This is the conductive front housing of an XLR socket. Datum: front face x = 0, on the axis; the latch is at the top.

- Cable plug: needs a nose 15.6 to 15.8 mm across when finished, about 12 mm long, with a key 1.4 wide and 0.55 high, 38° left of the top seen from the front.
- Rubber ring: 1.4 wide, free bore 14.6, its rear side at x 13.3.
- Latch: 2.8 wide, rising through the wall from x 4.8 to 22.5. Its pivot pin, 1.5 × 4.8, enters from behind to x 2.7, 5.4 above the axis, and pushes forward with 100 N. Its heel stops outward at radius 7.65, x 23.1 to 24.2.
- Insert: 13.0 mm across at the front, widening 1° a side; steps to 14.5 at x 14.3, where it must stop. A top notch, 5.2 wide and 3.5 long with its floor 2.7 up, must key it.
- Rear shell: M16 × 0.75 spigot, 5.8 long, meeting an 18.5 mm seam at x 31.6.
- 200,000 a year.

A screened housing with a slot, a key and an internal block would need much milling if turned, so it is die-cast zinc, nickel-plated. Two die halves open along the slot's direction, and one axial slide, drawn out to the rear, forms the stepped bore, drafted 1°. Only the rear bore and thread are cut.

The nose is cast at 15.65 mm, leaving room for plating and parting error. Its bore starts at 13.2 mm, 0.1 mm clear of the insert a side, and the shoulder at x 14.3 stops the insert.

The key stands 0.55 mm above the nose. Its outline is centred 0.7 mm, half its width, straight below the centre of its upper arc; centred on that point itself, the key would stand 1.1 mm high and not enter the cable plug.

The block inside the nose does two jobs: 5 mm wide, it keys the insert, and a socket open to the rear takes the pivot pin. In front of the pin 1.85 mm of zinc remains, so the pull shears 1.85 × 5 mm: 11 MPa.

The slot is 3.2 mm wide and ends at x 23.1. Behind it a plain 15.3 mm bore catches the heel before the thread starts. The ring's groove is 15.1 mm across, which stretches the ring by 3%. Two saw-tooth bands give grip.

The part in CadQuery (millimetres):

```python
"""Front shell."""

from math import cos, radians, sin, tan
import cadquery as cq

DRAFT = 1
LEAN, PLAY = 0.1, 0.1  # the draft of a low step; the clearance a side
NOSE_D, NOSE_L, NOSE_EDGE = 15.65, 13.3, 0.5  # as cast; with its plating and the die's parting the nose is 15.6 to 15.8
KEY_ANGLE, KEY_X, KEY_W, KEY_H = 38, 0.8, 1.4, 0.55
BODY_D, SEAM_D, FRONT_L, SEAM_EDGE = 18.2, 18.5, 31.6, 0.1
BAND_X, BAND_W, BAND_DEPTH, BANDS, LAND_W = 23.8, 2.5, 0.4, 2, 3
SLOT_X, SLOT_END, SLOT_W = 4.5, 23.1, 3.2
RING_D = 18.5
RING_W = 1.4
GROOVE_D = 15.1
NOSE_BORE, BODY_BORE, SHOULDER_X = 13.2, 14.7, 14.3
BLOCK_L, BLOCK_W, BLOCK_Z = 3.4, 5, 2.8
THREAD_D = 16
THREAD_L = 7
THREAD_BORE = 15.3
THREAD_BORE_L = 8.8
PIVOT_X = 2.7
PIVOT_Z = 5.4
TOE_D = 1.5
RING_X = NOSE_L - RING_W


def drafted(d, length, angle=DRAFT):
    """The radius that a diameter has reached after that length of draft."""
    return d / 2 + length * tan(radians(angle))


def turned(*points):
    """An outline of (x, radius), revolved about X."""
    return cq.Workplane("XY").polyline(points).close().revolve(360, (0, 0, 0), (1, 0, 0))


def shell_bore(end):
    """The cored, stepped bore of the front shell up to x = end, as (x, radius)."""
    return [(0, NOSE_BORE / 2), (SHOULDER_X, drafted(NOSE_BORE, SHOULDER_X)),
            (SHOULDER_X, BODY_BORE / 2), (end, drafted(BODY_BORE, end - SHOULDER_X))]


shell = turned((0, 0), (0, NOSE_D / 2), (NOSE_L, NOSE_D / 2), (NOSE_L + LEAN, BODY_D / 2), (BAND_X, BODY_D / 2), (BAND_X + BANDS * BAND_W, SEAM_D / 2),
               (FRONT_L - SEAM_EDGE, SEAM_D / 2), (FRONT_L, SEAM_D / 2 - SEAM_EDGE), (FRONT_L, 0))
shell = shell.faces("<X").edges().fillet(NOSE_EDGE)

# Key rib; its outer flank drops along the die's pull
crest_r = NOSE_D / 2 + KEY_H - KEY_W / 2
rib = (
    cq.Workplane("YZ", origin=(KEY_X, 0, 0))
    .center(crest_r * sin(radians(KEY_ANGLE)), crest_r * cos(radians(KEY_ANGLE)) - KEY_W / 2)  # the upper arc's centre lies at crest_r
    .slot2D(2 * KEY_W, KEY_W, 90)
    .extrude(RING_X - KEY_X)
    .faces("<X").edges().fillet(NOSE_EDGE)
)
shell = shell.union(rib)
shell = shell.cut(turned((RING_X - LEAN, RING_D / 2), (RING_X, GROOVE_D / 2), (NOSE_L, GROOVE_D / 2), (NOSE_L, RING_D / 2)))  # ring groove

# Saw-tooth grip bands, which stop at a land on each side
lands = cq.Workplane("XY").box(2 * FRONT_L, 2 * SEAM_D, LAND_W)
for k in range(BANDS):
    x, r = BAND_X + k * BAND_W, (BODY_D + k * (SEAM_D - BODY_D) / BANDS) / 2
    band = turned((x, r), (x + BAND_W - 2 * LEAN, r - BAND_DEPTH), (x + BAND_W, r + BAND_DEPTH), (x, r + BAND_DEPTH))
    shell = shell.cut(band.cut(lands))

# Bore and thread; the latch's heel stops on the plain length between slot and thread
shell = shell.cut(turned((0, 0), *shell_bore(FRONT_L - THREAD_BORE_L), (FRONT_L - THREAD_BORE_L, THREAD_BORE / 2), (FRONT_L - THREAD_L, THREAD_BORE / 2),
                         (FRONT_L - THREAD_L, THREAD_D / 2), (FRONT_L, THREAD_D / 2), (FRONT_L, 0)))
shell = shell.cut(
    cq.Workplane("XY")
    .box(SLOT_END - SLOT_X, SLOT_W, SEAM_D, centered=(False, True, False))
    .translate((SLOT_X, 0, 0))
)

# Block that keys the insert, with a socket for the latch's toe
block_h = NOSE_BORE / 2 + 0.4 - BLOCK_Z
block = (
    cq.Workplane("YZ", origin=(0, 0, BLOCK_Z + block_h / 2))
    .placeSketch(cq.Sketch().rect(BLOCK_W, block_h).vertices().fillet(0.5))
    .extrude(BLOCK_L, taper=2 * DRAFT)
)
socket = (
    cq.Workplane("XZ")
    .center(PIVOT_X + TOE_D, PIVOT_Z)
    .slot2D(3 * TOE_D + 2 * PLAY, TOE_D + 2 * PLAY)
    .extrude(BLOCK_W, both=True)
)
result = shell.union(block.cut(socket))
```
